- One of two anticlockwise propellers (seen from above) on a 15 g toy quadcopter; 400,000 a year.
- Datum: the hub's underside on the motor axis, z up.
- Shaft: 0.8 mm, plain, reaching z 3.5 mm. The propeller must push on without glue and pull off by hand.
- Below: the motor's nose at z -0.4 mm, inside a 3.8 mm eye whose rim is at z 0.2 mm.
- Beside: the next propeller's axis is 32 mm away, with an equal disc.
- Above: a storage lid at z 6.7 mm.
- Hover: 37 mN at 32,000 rpm with 0.15 mN m. Full throttle: 46,000 rpm with 0.37 mN m.
- It strikes walls and floors, and fingers.

Two blades of 15 mm radius leave 2 mm to the neighbouring disc. Polypropylene bends when it strikes something, and moulding gives the twisted blades in one shot.

Pitch falls from 26 degrees at 4 mm radius to 14 at the tip, because the tip moves faster through the same inflow. The blade is widest, 4.6 mm in plan, at 9 mm radius. Thickness is about 0.8 mm over most of the blade, with 0.22 mm edges that the plastic can still fill.

The 2.6 mm hub passes the eye with room all round. Its bore clears the shaft by 0.03 mm, and three flats reach 0.045 mm into the shaft's circle. They take up tolerance without splitting the small hub. At full throttle they must hold 0.37 / 0.4 = 0.9 N at the shaft's surface. The hub ends at 5.6 mm, 1.1 mm under the lid.

CAD program (FreeCAD, mm):

```python
"""Propeller B."""

import math
import FreeCAD as App
import Part
from FreeCAD import Vector

DRAFT = 1.5
FOOT_H = 1.7
MOTOR_L = 12
SHAFT_D = 0.8
SHAFT_L = 4.3
MOTOR_Z = FOOT_H
MOTOR_TOP = MOTOR_Z + MOTOR_L
HUB_Z, HUB_D, HUB_H, BULB_D, BULB_Z, BLADE_Z = 14.5, 2.6, 5.6, 3.1, 2.9, 4
BLADE_EDGE, CAMBER = 0.22, 0.05
FOIL = [(0, 0), (0.12, 0.55), (0.3, 0.93), (0.55, 1), (0.8, 0.97), (0.94, 0.6), (1, 0)]
SOCKET_PLAY = 0.03
CRUSH = 0.045
BLADE = [(0.6, 2, 30, 1), (2.2, 2.4, 29, 0.95), (4, 3.3, 26, 0.85), (6.5, 4.2, 22, 0.8), (9, 4.6, 19, 0.8), (11.5, 4.4, 16, 0.8),
         (13.3, 3.5, 15, 0.8), (14.4, 2.3, 14, 0.7), (15, 0.8, 14, 0.5)]


def lean(height, angle=DRAFT):
    return height * math.tan(math.radians(angle))


def turned(points, rounds=()):
    """A solid of revolution about z through (radius, z) points; rounds: (index of a point, radius)."""
    corners = [Vector(r, 0, z) for r, z in points]
    ends = [(corner,) for corner in corners]
    for index, radius in rounds:
        corner = corners[index]
        before = (corners[index - 1] - corner).normalize()
        after = (corners[(index + 1) % len(corners)] - corner).normalize()
        half = before.getAngle(after) / 2
        reach = radius / math.tan(half)
        middle = corner + (before + after).normalize() * (radius / math.sin(half) - radius)
        ends[index] = (corner + before * reach, middle, corner + after * reach)
    edges = []
    for i, end in enumerate(ends):
        edges.append(Part.LineSegment(ends[i - 1][-1], end[0]).toShape())
        if len(end) == 3:
            edges.append(Part.Arc(*end).toShape())
    return Part.Face(Part.Wire(edges)).revolve(Vector(0, 0, 0), Vector(0, 0, 1), 360)


def crush_ribs(d, z0, z1, count=3, crush=CRUSH):
    """Flats in the socket for a shaft of d: they take up the tolerance, and spare the hub."""
    radius = (d / 2 - crush) / math.cos(math.pi / count)
    angles = [(2 * i + 1) * math.pi / count for i in range(count)]
    corners = [Vector(radius * math.cos(a), radius * math.sin(a), z0) for a in angles]
    core = Part.Face(Part.makePolygon(corners + corners[:1])).extrude(Vector(0, 0, z1 - z0))
    return Part.makeCylinder(d / 2 + 2 * SOCKET_PLAY, z1 - z0, Vector(0, 0, z0)).cut(core).Solids


def blade_line(row, turn, side=0):
    """A blade's mean line from trailing to leading edge, as (y, z); side 1 gives its back, -1 its face."""
    radius, width, angle, thickness = row
    return [(turn * (u - 0.5) * width, BLADE_Z + lean((u - 0.5) * width, angle) + 4 * CAMBER * width * u * (1 - u) + side * (BLADE_EDGE + swell * (thickness - BLADE_EDGE)) / 2) for u, swell in FOIL]


turn = 1

sections = []
for row in BLADE:
    upper, lower = [[Vector(row[0], y, z) for y, z in blade_line(row, turn, side)] for side in (1, -1)]
    back, face = Part.BSplineCurve(), Part.BSplineCurve()
    back.interpolate(upper)
    face.interpolate(lower)
    sections.append(Part.Wire([
        back.toShape(),
        Part.LineSegment(upper[-1], lower[-1]).toShape(),
        face.toShape(),
        Part.LineSegment(lower[0], upper[0]).toShape(),
    ]))
blade = Part.makeLoft(sections, True, False, False, 8)

hub, bulb, bore, depth = HUB_D / 2, BULB_D / 2, SHAFT_D / 2 + SOCKET_PLAY, MOTOR_TOP + SHAFT_L - HUB_Z
prop = turned([(bore + 0.2, 0), (hub - 0.05, 0), (hub, BULB_Z - 0.4), (bulb, BULB_Z), (bulb, HUB_H), (0, HUB_H), (0, depth), (bore, depth), (bore, 0.3)], [(4, 1.1)])
prop = prop.multiFuse(crush_ribs(SHAFT_D, 0.5, depth) + [blade, blade.rotated(Vector(0, 0, 0), Vector(0, 0, 1), 180)])

result = prop.removeSplitter()
Part.show(result)
```
